A wall case 1,010 mm tall and 150 wide has a glazed door hung on its left wall. Design that wall; 300 are needed a year. Measure inward from its outer face, outward from the room's wall, and along from mid-height.

- Floor and top are boards 12 thick and 28 deep. Their ends reach to 6 mm from the outer face.
- The back panel, 6 thick, reaches to 6.3 mm from the outer face. Panel pins 1 × 15 come through it 9 mm in, at ±90, ±270 and ±450.
- The scale sheet's edge lies 12.5 mm in.
- The door closes on the front edge, 28 mm out.
- Three butt hinges at 0 and ±380: 50 long, 18 wide when open, corners R2, leaf 1.2, knuckle 3. The pin lies on the outer face at the door's joint. Screws 2 × 8 sit 6 mm from the pin, at 0 and ±18 along.
- The door weighs 0.9 kg. The wall shares a 100 N pull on the case.

Everything here meets at the edges, so the wall is a plain strip with rebates. I take mahogany, 12 × 28 × 1,010 mm, with the grain along the length. It is sawn, rebated on the router, drilled in a jig and varnished.

Twelve millimetres of thickness leaves 0.5 to the scale sheet. A 6 × 6 rebate along the rear takes the back, and a 6 mm deep one at each end takes the floor and top. A 6 mm lip stays outside and hides all three joints from the side.

The hinge recesses are 1.5 mm deep, half the knuckle, which brings the pin onto the outer face. The 1.2 mm leaves then lie 0.3 below the surface. The recess corners have the leaves' 2 mm radius.

Screw pilots are 1.4 mm and 9 deep, so 3 mm of wood remains inside. The panel pins' 0.8 mm pilots end 15 mm out from the room's wall, clear of the hinge screws at 22. With the outer hinges 760 mm apart, the door pulls on the upper one with only 8.8 × 75 / 760 = 0.9 N.

The model, in FreeCAD:

```python
"""Hinge side."""

import FreeCAD as App
import Part
from FreeCAD import Vector

HEIGHT = 1010
WALL, CASE_DEPTH, REBATE = 12, 28, 6  # rebated corners and back
BACK_T = 6
SIDE_PINS = range(-450, 451, 180)
PIN_PILOT = 0.8
PIN_DEPTH = 9
PIN_INSET = WALL - REBATE / 2
PILOT = 1.4
PILOT_DEPTH = 9
HOOKS = (-380, 380)  # from half height
HINGES = (HOOKS[0], 0, HOOKS[1])
LEAF_LENGTH = 50
LEAF_W = 9
LEAF_R = 2
KNUCKLE = 3
LEAF_HOLES = [(6, along) for along in (-18, 0, 18)]


def hinge_recesses(joint):
    """Recesses and pilot holes for the hinges in an outer edge, on both sides of the door's joint."""
    leaves = []
    for y in HINGES:
        leaf = Part.makeBox(KNUCKLE / 2, LEAF_LENGTH, 2 * LEAF_W, Vector(0, y - LEAF_LENGTH / 2, joint - LEAF_W))
        corners = [e for e in leaf.Edges if abs(e.tangentAt(e.FirstParameter).x) > 0.9]
        leaves.append(leaf.makeFillet(LEAF_R, corners))
    pilots = [
        Part.makeCylinder(PILOT / 2, PILOT_DEPTH, Vector(0, y + along, joint + side * across), Vector(1, 0, 0))
        for y in HINGES
        for across, along in LEAF_HOLES
        for side in (-1, 1)
    ]
    return leaves[0].multiFuse(leaves[1:] + pilots)


def case_wall(length, pins):
    wall = Part.makeBox(WALL, length, CASE_DEPTH, Vector(0, -length / 2, 0))
    back_rebate = Part.makeBox(REBATE, length, BACK_T, Vector(WALL - REBATE, -length / 2, 0))
    pin_holes = [Part.makeCylinder(PIN_PILOT / 2, PIN_DEPTH, Vector(PIN_INSET, y, BACK_T)) for y in pins]
    return wall.cut(back_rebate).cut(pin_holes)


def case_side():
    corner_rebates = [
        Part.makeBox(REBATE, WALL, CASE_DEPTH, Vector(WALL - REBATE, end * (HEIGHT - WALL) / 2 - WALL / 2, 0))
        for end in (-1, 1)
    ]
    return case_wall(HEIGHT, SIDE_PINS).cut(corner_rebates)


result = case_side().cut(hinge_recesses(CASE_DEPTH)).removeSplitter()
Part.show(result)
```
